An air cylinder's rod ends in a fitting that takes the pin of the customer's lever. We need 1,500 of these fittings a year.
- Rod: 6.31 mm in diameter, with a flat end face 5.51 mm across and an 8-32 thread 9 mm deep. That face is the datum.
- Lever pin: 1/8 in, square to the rod and on its axis, no more than 5 mm ahead of the face. It swings in a bought sintered bush, 3/16 in outside and 5/16 in long, which must be supported over its full length.
- Load: 250 N along the rod, both ways, at every stroke.
- It must be tightened with an ordinary spanner.
- Used indoors, in dry machines.

The bush is 5/16 in long, so 5/16 in square bar supports all of it and also gives flats for a standard spanner. I turn the piece from free-cutting steel 11SMnPb30 in one chucking, stud and shoulder together, then cross-ream the hole in a jig and blacken it.

The pin's axis is 4 mm from the shoulder. Beside the 4.76 mm hole 1.59 mm of steel remains on each side, so 250 N gives 250 / (2 × 1.59 × 7.94) = 10 MPa. A small countersink on one side leads the bush in.

The stud is 7.5 mm long and stops short of the thread's end. Next to the shoulder it has a relief, 3.1 mm in diameter, so the shoulder seats flat on the rod. That is the weakest section, at 250 / 7.5 = 33 MPa. The outer end is rounded to 1.8 mm and the bar's corners are turned to 10.2 mm.

The model, in CadQuery:

```python
"""Rod eye. The shoulder is z = 0; the cross hole runs along x, and takes its bush from -x."""

import cadquery as cq

INCH = 25.4
NO8 = {"d": 4.17, "pitch": INCH / 32, "drill": 3.4}  # 8-32 UNC
EYE_A, EYE_L, EYE_CORNER_D, EYE_END_R = 5 / 16 * INCH, 8.2, 10.2, 1.8
EYE_HOLE_AT, EYE_SINK_D = 4, 5.1
EYE_STUD_L = 7.5  # 8-32 UNC
RELIEF_D, RELIEF_W, STUD_TIP = 3.1, 1.3, 0.55  # run-out and tip chamfer of the stud
EYE_BUSH_OD = 3 / 16 * INCH
UP = (True, True, False)


def half_section(points):
    """The half section of a round piece about z, from (diameter, z) corners."""
    return cq.Workplane("XZ").polyline([(d / 2, z) for d, z in points]).close()


d = NO8["d"]
stud = [
    (0, -EYE_STUD_L), (d - 2 * STUD_TIP, -EYE_STUD_L), (d, STUD_TIP - EYE_STUD_L),
    (d, -RELIEF_W - (d - RELIEF_D) / 2), (RELIEF_D, -RELIEF_W), (RELIEF_D, 0), (0, 0),
]
eye = (
    cq.Workplane("XY")
    .circle(EYE_CORNER_D / 2)
    .extrude(EYE_L)
    .faces(">Z")
    .edges()
    .fillet(EYE_END_R)
    .intersect(cq.Workplane("XY").box(EYE_A, EYE_A, EYE_L, centered=UP))
    .union(half_section(stud).revolve(360, (0, 0, 0), (0, 1, 0)))
)
eye = (
    eye.copyWorkplane(cq.Workplane("ZY", origin=(-EYE_A / 2, 0, EYE_HOLE_AT)))
    .pushPoints([(0, 0)])
    .cskHole(EYE_BUSH_OD, EYE_SINK_D, 90)
)

result = eye
```
